We need a cover for the float of a pool cleaner. Two identical covers close over a flat web from both sides and shut in a foam core on each side.

Measure from the web's middle plane and the float's axis. The web is 3 mm thick and ends in a round plate of 74 mm diameter, but runs on outward over about 103 degrees of the rim. Elsewhere the two covers meet. The core is 64 mm across and reaches 25.8 mm out. Three hooks, 120 degrees apart and 8 mm wide, stand on the web. Their outer faces lie at radius 34.4; their barbs reach 35.1, with a 40 degree slope that begins 9 mm out, and end at 12.5. Neighbouring blades leave a radius of 38.8 free.

The foam lifts 1.3 N; ladders knock the float. It goes on by hand. Sun, chlorine; 60,000 a year.

The cover must snap over three hooks and live in chlorine, so it is injection moulded in PP with a 2.4 mm wall. Sun turns plain PP brittle, so the grade must be UV-stabilised. Outside it is part of a ball of 38.5 mm radius, which leaves 0.3 mm to the blades.

An inner bead at radius 34.6 passes the barbs and sits 0.5 mm behind them. It slopes at 40 degrees, like the barbs. A square bead would lock on the mould's core; this one strips off, so the mould needs no moving core.

The rim fits round the web's plate with 0.25 mm of clearance and centres the cover. A gap of 116 degrees, 1.5 mm deep, takes half the web's thickness, so two covers from one mould meet on the middle plane. The outer face is gently domed and sunk 0.7 mm inside a narrow rim.

CAD program (CadQuery, mm):

```python
"""Float cap."""

import math
import cadquery as cq

WEB_T = 3
FLOAT_R = 38.5
CAP_WALL = 2.4
FLOAT_FACE_Y, FLOAT_CROWN = 28.5, 3.5
FLOAT_RIM_W, FLOAT_STEP = 1, 0.7  # the domed face is sunk inside a narrow rim
FLOAT_PLATE_R = 37
FLOAT_NOTCH = (-20, 116)  # the gap that the web takes: its direction once fitted (not used here, where it is centred on +x), and its angle
FLOAT_BEAD_R = 34.6
HOOK_CATCH = 9.2
HOOK_TOP = 12.5
BARB = 0.5
BEAD_ANGLE = 40  # of bead and barb to the draw: a cap strips off its core, and its hooks hold it with 40 to 75 N
PLAY = 0.25


def polar(r, angle):
    return r * math.cos(math.radians(angle)), r * math.sin(math.radians(angle))


def bead_ramp(out):
    """Height of the slope on which bead and barb meet, so far out from the bead's crest."""
    return HOOK_CATCH + out / math.tan(math.radians(BEAD_ANGLE))


# the ball is two like caps that meet on the web's plane
def on_ball(r, y):
    return math.sqrt(r * r - y * y), y


inner_r, seat = FLOAT_R - CAP_WALL, WEB_T / 2
groove_r, face_r = FLOAT_BEAD_R + BARB + 0.1, on_ball(FLOAT_R, FLOAT_FACE_Y)[0]
sunk = FLOAT_FACE_Y - FLOAT_STEP
crown, roof = sunk + FLOAT_CROWN, on_ball(inner_r, sunk - CAP_WALL)

outside = (
    cq.Workplane("XZ")
    .lineTo(0, crown)
    .lineTo(2, crown)
    .tangentArcPoint((face_r - FLOAT_RIM_W - FLOAT_STEP / 2, sunk), relative=False)
    .lineTo(face_r - FLOAT_RIM_W, FLOAT_FACE_Y)
    .lineTo(face_r, FLOAT_FACE_Y)
    .threePointArc(on_ball(FLOAT_R, FLOAT_FACE_Y / 2), on_ball(FLOAT_R, 0))
    .close()
    .revolve(360, (0, 0), (0, 1))
)

inside = (
    cq.Workplane("XZ")
    .lineTo(0, crown - CAP_WALL)
    .lineTo(2, crown - CAP_WALL)
    .tangentArcPoint(roof, relative=False)
    .threePointArc(on_ball(inner_r, 20), on_ball(inner_r, HOOK_TOP + 1))
    # groove and bead for the body's hooks, and the pilot for its plate
    .lineTo(groove_r, bead_ramp(BARB) + 0.6)
    .lineTo(groove_r, bead_ramp(BARB + 0.1))
    .lineTo(FLOAT_BEAD_R, HOOK_CATCH)
    .lineTo(FLOAT_BEAD_R + 0.15, seat + 1)
    .lineTo(groove_r + 0.4, seat)
    .lineTo(FLOAT_PLATE_R + PLAY, seat)
    .lineTo(FLOAT_PLATE_R + PLAY + 0.1, 0)
    .close()
    .revolve(360, (0, 0), (0, 1))
)

# gap in the rim for the web
gap = (
    cq.Workplane("XY")
    .polyline([(0, 0), polar(2 * FLOAT_R, -FLOAT_NOTCH[1] / 2), (2 * FLOAT_R, 0), polar(2 * FLOAT_R, FLOAT_NOTCH[1] / 2)])
    .close()
    .extrude(seat)
)

result = outside.cut(inside).cut(gap)
```
